Design the housing of a small air gripper, 3,000 a year, in which a 10 mm piston works at up to 8 bar between 6.5 and 20 mm above the base and its 4 mm rod swings two jaws, 6 mm wide, on pivots 35.8 mm up and 5 mm either side of the axis. From the base up it holds an end plug on an 11 mm DIN 472 circlip, the piston (9.7 across, with a 7 mm boss 3.3 high below and another 1.5 high above), a bush 8 x 4 and a rod seal 7 x 2.1; the rod's 5.8 mm head comes down to 29.4 and holds a 2 mm drive pin, which is level with the pivots when the jaws are open and must then be in reach of a punch, and each pivot pin ends in flanged rings with a 3.22 barrel and a 4.1 flange. It also takes an adapter with a 10.92 spigot and M3 screws at (-9, -4.25) and (9, 4.25), bracket screws M3 at x = ±8, 23 up, two M3 air fittings on one narrow side, and two round 4 mm switches beside the bore, and the piston must land gently.

The switches need undercut grooves along the bore, and an extrusion in 6063 gives them free: 4.2 round with a 3 mm mouth. About 2 mm of wall between bore and groove makes the body 23 wide.

The piston can't pass a slot for 6 mm jaws, so the whole cylinder is bored from the base, stepping down from plug to rod guide. The slot is 6.1 wide with flared mouths, and its floor at 29.1 clears the rod's head. Hard anodising makes its flanks fit for the jaws to run on; the bore is polished afterwards.

At 38.6 high, the body keeps 0.6 mm of metal above the 4.4 mm recesses of the pivot rings, and 0.3 at the chamfered edge. Their seats are reamed in line through both cheeks.

The ports sit 4 mm behind the middle, clear of the groove on that side. Each ends in a 0.4 mm throttle, which slows the piston. The bracket holes are tapped from both faces.

The model, in build123d:

```python
"""Body."""

import math
from build123d import *

M3 = (3, 0.5, 2.5)
DRILL_POINT = 140
LEAD = 0.3  # lead-in chamfers and broken edges
SMALL_LEAD = 0.2  # the same at the seats of the pivot rings
BODY_W, BODY_T, BODY_L = 23, 15, 38.6
BODY_CORNER = 0.5
BAND_W, BAND_DEPTH = 12, 0.3  # shallow band down both wide faces
SLOT_W = 6.1  # the jaws run on its hard-anodised flanks
SLOT_DEPTH, SLOT_LEAD = 9.5, 0.4  # both side mouths flare, to lead the jaws in
SLOT_FLOOR = BODY_L - SLOT_DEPTH
PIVOT_X, PIVOT_Z = 5, BODY_L - 2.8
RECESS_D = 4.4
RECESS_DEPTH, RING_SEAT_D = 1.6, 3.2  # the seats are reamed H7, in line through both cheeks
FACE_HOLE_X, FACE_HOLE_Z = 8, 23
COUNTERSINK_D = 3.2  # at the three M3 holes of each wide face
FACE_THREAD = 4.5  # from each face
BASE_HOLES = [(-9, -4.25), (9, 4.25)]  # on a diagonal
BASE_THREAD, BASE_DRILL = 5.5, 6.5
SWITCH_D, SWITCH_MOUTH = 4.2, 3  # C-slots for round 4 mm magnetic switches
SWITCH_SLOTS = [(-9.1, 0.8), (9.1, -0.8)]  # one for open and one for gripped, each clear of its base thread
PORT_Y, OPEN_PORT_Z, CLOSE_PORT_Z = 4, 9.5, 19  # M3 ports in the right side, behind its C-slot
PORT_THREAD, PORT_DRILL = 3.5, 6.2
FEED_D = 0.4  # a fixed throttle from each port to the bore, so that the piston meets its stops gently
BORE_D, BORE_END = 10, 20  # polished to Ra 0.3 after anodising
MOUTH_D, MOUTH_DEPTH = 11, 3.6  # centring bore 11 H9, which also takes the plug's flange
SEAL_RAMP = (0.25, 0.7)  # across and along: leads the seals into the bore
CLIP_Z, CLIP_GROOVE_D, CLIP_GROOVE_W = 1.5, 11.4, 1.1  # groove to DIN 472
COAT_ROOM = 0.04  # centring bore and groove are cut this much larger, and have their standard sizes once anodised
MOUTH_CUT_D, CLIP_CUT_D, CLIP_CUT_W = MOUTH_D + COAT_ROOM, CLIP_GROOVE_D + COAT_ROOM, CLIP_GROOVE_W + COAT_ROOM
ROD_SIZE = 4  # the bore of bush and seal
BUSH_D = 8
BUSH_L = 4
POCKET_L, POCKET_RAMP = 2.4, (0.15, 0.4)
POCKET_Z = BORE_END + BUSH_L
GUIDE_D = ROD_SIZE + 0.03  # the wall above the seal is the rod's second bearing, 4 H7 once anodised
ROD_SEAL_D = 7
RING_Y = BODY_T / 2 - RECESS_DEPTH


def half_section(points):
    """The (radius, z) outline of a round piece or bore, to revolve about z."""
    with BuildSketch(Plane.XZ) as section:
        Polygon(*points, align=None)
    return section.sketch


def groove(r, floor_d, z, width):
    """The four corners of a square groove, rising, in a round face of radius r."""
    return [(r, z), (floor_d / 2, z), (floor_d / 2, z + width), (r, z + width)]


def tapped_hole(thread, thread_depth, drill_depth):
    """A blind tapped hole from z = 0 down, ending in the drill's point."""
    r, core = thread[0] / 2, thread[2] / 2
    point = core / math.tan(math.radians(DRILL_POINT / 2))
    with BuildPart() as hole:
        revolve(half_section([(0, 0), (r, 0), (r, -thread_depth), (core, -thread_depth), (core, -drill_depth), (0, -drill_depth - point)]), Axis.Z)
    return hole.part


def body_section():
    """The extruded profile, with both bands and both switch grooves."""
    with BuildSketch() as section:
        RectangleRounded(BODY_W, BODY_T, BODY_CORNER)
        with Locations((0, -BODY_T / 2), Location((0, BODY_T / 2), 180)):
            Trapezoid(BAND_W + BAND_DEPTH, BAND_DEPTH, 45, align=(Align.CENTER, Align.MIN), mode=Mode.SUBTRACT)
        with Locations(SWITCH_SLOTS[0], Location(SWITCH_SLOTS[1], 180)):
            Circle(SWITCH_D / 2, mode=Mode.SUBTRACT)
            Rectangle(SWITCH_D, SWITCH_MOUTH, align=(Align.MAX, Align.CENTER), mode=Mode.SUBTRACT)
    return section.sketch


def slot_outline():
    """The jaw slot from above, flared at both side mouths."""
    with BuildSketch() as outline:
        Rectangle(BODY_W, SLOT_W)
        with Locations(Location((BODY_W / 2, 0), 90), Location((-BODY_W / 2, 0), -90)):
            Trapezoid(SLOT_W + 2 * SLOT_LEAD, SLOT_LEAD, 45, align=(Align.CENTER, Align.MIN))
    return outline.sketch


mouth, bore, seat, pocket, guide = MOUTH_CUT_D / 2, BORE_D / 2, BUSH_D / 2, ROD_SEAL_D / 2, GUIDE_D / 2
with BuildPart() as body:
    extrude(body_section(), BODY_L)
    # jaw slot
    with BuildSketch(Plane.XY.offset(SLOT_FLOOR)):
        add(slot_outline())
    extrude(amount=SLOT_DEPTH, mode=Mode.SUBTRACT)
    chamfer(body.edges().group_by(Axis.Z)[-1], LEAD)
    # cylinder, from the base up: centring bore, circlip groove, bore, seat of the bush, seal pocket, rod guide
    revolve(half_section([
        (0, 0), (mouth + LEAD, 0), (mouth, LEAD), *groove(mouth, CLIP_CUT_D, CLIP_Z, CLIP_CUT_W),
        (mouth, MOUTH_DEPTH), (bore + SEAL_RAMP[0], MOUTH_DEPTH), (bore, MOUTH_DEPTH + SEAL_RAMP[1]), (bore, BORE_END),
        (seat + LEAD, BORE_END), (seat, BORE_END + LEAD), (seat, POCKET_Z),
        (pocket + POCKET_RAMP[0], POCKET_Z), (pocket, POCKET_Z + POCKET_RAMP[1]), (pocket, POCKET_Z + POCKET_L), (guide, POCKET_Z + POCKET_L),
        (guide, SLOT_FLOOR - LEAD), (guide + LEAD, SLOT_FLOOR), (0, SLOT_FLOOR)]), Axis.Z, mode=Mode.SUBTRACT)
    # alike from both wide faces
    for side in (Plane.XZ, Plane.XZ.rotated((0, 0, 180))):
        # seats and recesses of the pivot rings
        with Locations(side.offset(BODY_T / 2)), Locations((-PIVOT_X, PIVOT_Z), (PIVOT_X, PIVOT_Z)):
            CounterBoreHole(RING_SEAT_D / 2, RECESS_D / 2, RECESS_DEPTH, BODY_T / 2)
        with Locations(side.offset(RING_Y)), Locations((-PIVOT_X, PIVOT_Z), (PIVOT_X, PIVOT_Z)):
            CounterSinkHole(RING_SEAT_D / 2, RING_SEAT_D / 2 + SMALL_LEAD, RING_Y, 90)
        # M3 mounting holes; they cross the switch grooves above the tips of the switches
        with Locations(side.offset(BODY_T / 2)), Locations((-FACE_HOLE_X, FACE_HOLE_Z), (FACE_HOLE_X, FACE_HOLE_Z)):
            Hole(M3[2] / 2, BODY_T / 2)
            CounterSinkHole(M3[0] / 2, COUNTERSINK_D / 2, FACE_THREAD, 90)
        # M3 middle opening: with the jaws open, a punch reaches the drive pin through it
        with Locations(side.offset(BODY_T / 2 - BAND_DEPTH)), Locations((0, PIVOT_Z)):
            CounterSinkHole(M3[0] / 2, COUNTERSINK_D / 2, BODY_T / 2, 90)
    # air ports and their throttles
    with Locations(Plane.YZ.offset(BODY_W / 2)), Locations((PORT_Y, OPEN_PORT_Z), (PORT_Y, CLOSE_PORT_Z)):
        add(tapped_hole(M3, PORT_THREAD, PORT_DRILL), mode=Mode.SUBTRACT)
        Cylinder(FEED_D / 2, BODY_W / 2, align=(Align.CENTER, Align.CENTER, Align.MAX), mode=Mode.SUBTRACT)
    # mounting holes in the base
    with Locations(*[Location((x, y, 0), (180, 0, 0)) for x, y in BASE_HOLES]):
        add(tapped_hole(M3, BASE_THREAD, BASE_DRILL), mode=Mode.SUBTRACT)

result = body.part
```
